Three belt-driven axes of a painting robot each need their small servomotor held so that it can be slid to tension its belt, by at least 2.5 mm in all. From the motor's axis, with x toward the driven pulley, the casting has M4 threads at x = 3 and 24, y = ±38, in a pocket at least 92 mm wide there, which narrows but stays at least 72 mm wide at x = −33; the motor has a 60 mm square flange 7 mm thick, a 50 mm pilot 3 mm long and four holes for M5 on a 70 mm circle at 45°, and its pulley, at most 36 mm across, starts 7 mm from the flange face. Belt pull reaches about 130 N, the heaviest motor weighs 1.5 kg, and 900 plates are needed a year.

The plate has to be thick enough to hold threads. I cut it from 6.35 mm S235, which gives the motor's M5 screws a full diameter of thread. The pulley sets no limit to the thickness: at 36 mm across, it would turn freely even inside the plate's 50.4 mm hole. With threads in the plate, no nuts are needed behind it. Laser cutting suits 900 flat pieces a year. The threads are added in a jig, and the plate is zinc-plated.

Four slots, 4.8 mm wide and 7.3 mm long, lie over the casting's M4 threads. They let the motor slide 3.3 mm along x and keep it square to the belt.

A 50.4 mm hole takes the motor's pilot. It needs no closer fit, since the belt's tension is set by sliding anyway.

The plate is 88 mm wide only where the slots are. Behind x = −4 it steps in to 62 mm, which keeps it clear of the narrowing pocket.

The part in build123d (millimetres):

```python
"""Motor plate."""

import math
from collections import namedtuple
from functools import cache
from build123d import *

LEAD_IN = 0.5
FIT_LEAD = (LEAD_IN, LEAD_IN)
PITCH = {3: 0.5, 4: 0.7, 5: 0.8, 6: 1, 8: 1.25, 10: 1.5, 12: 1.75, 14: 2, 16: 2}
Motor = namedtuple("Motor", "frame corner pilot circle screw flange body cap shaft key plug sockets")
M200 = Motor(60, 80, (50, 3), 70, 5, 7, 76, (52, 98), (14, 30), 5, "Micro-Fit 2x3", ((-7, 18, -87), (-18, 7, -87), (-1, 1, 0)))  # its mated plugs stay within its frame
MOTOR_PLATE_T, PLATE_SLOTS = 6.35, [(x, y) for x in (3, 24) for y in (-38, 38)]


def polar(r, angles):
    return [(r * math.cos(math.radians(a)), r * math.sin(math.radians(a))) for a in angles]


def motor_holes(motor):
    return polar(motor.circle / 2, range(45, 360, 90))


def chain(bends):
    """A face bounded by corners [point] and arcs [start, middle, end], with straight lines between them."""
    edges = []
    for bend, following in zip(bends, bends[1:] + bends[:1]):
        if len(bend) == 3:
            edges.append(Edge.make_three_point_arc(*bend))
        if (bend[-1] - following[0]).length > 1e-6:
            edges.append(Edge.make_line(bend[-1], following[0]))
    return Face(Wire(edges))


def rounded(points):
    """A polygon, anticlockwise; a third number rounds that corner."""
    bends = []
    for before, point, after in zip(points[-1:] + points[:-1], points, points[1:] + points[:1]):
        p = Vector(*point[:2])
        if len(point) == 2:
            bends.append([p])
            continue
        a, b = (Vector(*before[:2]) - p).normalized(), (Vector(*after[:2]) - p).normalized()
        half, r = math.acos(a.dot(b)) / 2, point[2]
        bends.append([p + a * (r / math.tan(half)), p + (a + b).normalized() * (r / math.sin(half) - r), p + b * (r / math.tan(half))])
    return chain(bends)


def lay(sketch, plane, z=0):
    return plane.offset(z).location * sketch


def prism(sketch, z0, z1, plane=Plane.XY, mode=Mode.ADD):
    extrude(lay(sketch, plane, z0), z1 - z0, dir=plane.z_dir, mode=mode)


Seat = namedtuple("Seat", "name d top floor hole fit island at lead", defaults=(0, False, 0, ((0, 0),), FIT_LEAD))  # a round face or bore; hole: what is open before; lead: a fit's chamfer
Lead = namedtuple("Lead", "name d top at lead", defaults=(((0, 0),), FIT_LEAD))  # the chamfer of a bore that is made from the other side
Bore = namedtuple("Bore", "name d top floor at")  # finishes a bore that was roughed from the other side, in line with this side's
Pocket = namedtuple("Pocket", "name outline top floor radius")  # radius: its least inside corner
Rim = namedtuple("Rim", "name outline top floor")  # a narrow joint face along an outline
Holes = namedtuple("Holes", "name at d top depth kind", defaults=("through",))  # kind: through, blind, tap, tap through, ream, ream blind, ream through


def hole_profile(holes):
    r, depth = holes.d / 2, holes.depth
    if "through" in holes.kind:
        return [(0, -depth), (r, -depth), (r, 0), (0, 0)]
    if "blind" in holes.kind:
        return [(0, -depth - 0.6 * r), (r, -depth), (r, 0), (0, 0)]
    core, deeper = ((holes.d - PITCH[holes.d]) / 2, 2.5 * PITCH[holes.d]) if holes.kind == "tap" else (r - 0.1, 1)
    return [(0, -depth - deeper - 0.6 * core), (core, -depth - deeper), (core, -depth), (r, -depth), (r, 0), (0, 0)]


def machine(sides):
    """Cuts the features of each side, {name: (plane, features)}, from the part in hand."""
    for plane, features in sides.values():
        for f in features:
            if isinstance(f, (Pocket, Rim)):
                prism(f.outline if isinstance(f, Pocket) else Face(f.outline.outer_wire().offset_2d(20)), f.floor, f.top, plane, Mode.SUBTRACT)
                continue
            if isinstance(f, Seat):
                r, inner = f.d / 2, f.island / 2
                mouth = [(r, f.top - f.lead[1]), (r + f.lead[0], f.top)] if f.fit and f.lead else [(r, f.top)]
                profile = [(inner, f.floor), (r, f.floor), *mouth, (inner, f.top)]
            elif isinstance(f, Lead):
                wide, deep = f.lead
                profile = [(0, f.top - 2 * deep), (f.d / 2 - wide, f.top - 2 * deep), (f.d / 2 + wide, f.top), (0, f.top)]
            elif isinstance(f, Bore):
                profile = [(0, f.floor), (f.d / 2, f.floor), (f.d / 2, f.top), (0, f.top)]
            else:
                profile = [(r, f.top + z) for r, z in hole_profile(f)]
            cutter = Solid.revolve(lay(rounded(profile), Plane.XZ), 360, Axis.Z)
            with Locations(*[plane.location * Pos(*p) for p in f.at]):
                add(cutter, mode=Mode.SUBTRACT)


MOTOR_PLATE_SIDES = {"face": (Plane.XY.offset(MOTOR_PLATE_T), [Holes("motor screws", motor_holes(M200), 5, 0, MOTOR_PLATE_T, "tap through")])}


@cache
def make_motor_plate():
    half = [(32, 44, 4), (-4, 44, 4), (-4, 31, 2.5), (-31, 31, 6)]
    with BuildPart() as plate:
        with BuildSketch():
            add(rounded(half + [(x, -y, r) for x, y, r in reversed(half)]))
            Circle(M200.pilot[0] / 2 + 0.2, mode=Mode.SUBTRACT)
            with Locations(*PLATE_SLOTS):
                SlotCenterToCenter(2.5, 4.8, mode=Mode.SUBTRACT)
        extrude(amount=MOTOR_PLATE_T)
        machine(MOTOR_PLATE_SIDES)
    return plate.part


result = make_motor_plate()
```
